Two small sprung plugs keep the slide of a wheel dresser free of shake by rubbing on its rail. Depths are from the rail's flank, which is ground steel at 60 HRC.

Each plug works in a blind hole, 6 mm in diameter and 5 mm deep, in a plate that almost touches the flank. The spring is 4 mm in outside diameter and 6 mm long when free, with a rate of 4.95 N/mm. We want about 10 N on the rail.

A fixed steel edge, level with the plate's face, crosses the hole 2.3 mm from its centre. When the slide is taken off the rail, this edge must keep the plug from jumping out. When the slide goes back on, the rail's end has to push the plug in again.

The slide is pushed by hand over 50 mm, with light oil and some grit. One dresser takes two, so 4,000 a year.

Rubbing on hard steel with little oil calls for a softer, bearing metal, so that the cheap plug wears and not the rail. I turn it from phosphor bronze rod.

The plug is 5.9 mm in diameter, 0.1 mm under its hole, and 4.5 mm long, which leaves 0.5 mm to give way. A cup 4.2 mm wide and 3.5 mm deep swallows most of the spring. Its fitted length is then 5 - 1 = 4 mm, and 2 mm of compression x 4.95 N/mm gives 9.9 N.

The 1 mm chamfer on the face does two jobs. Off the rail, the plug moves out only about 0.35 mm before the chamfer meets the fixed edge. When the slide returns, the rail's end runs up the same chamfer and presses the plug in. The flat that is left is 3.9 mm across and carries about 0.8 MPa.

The model, in CadQuery:

```python
"""Gib plug. Origin: the middle of the face that bears on the rail."""

import cadquery as cq

PLUG_BORE = 6
PLUG_D, PLUG_L, PLUG_EDGE, CUP_D, CUP_DEPTH = PLUG_BORE - 0.1, 4.5, 1, 4.2, 3.5

plug = (
    cq.Workplane("XY")
    .circle(PLUG_D / 2)
    .extrude(-PLUG_L)
    .faces(">Z")
    .edges()
    .chamfer(PLUG_EDGE)
    .faces("<Z")
    .workplane()
    .hole(CUP_D, CUP_DEPTH)
)

result = plug
```
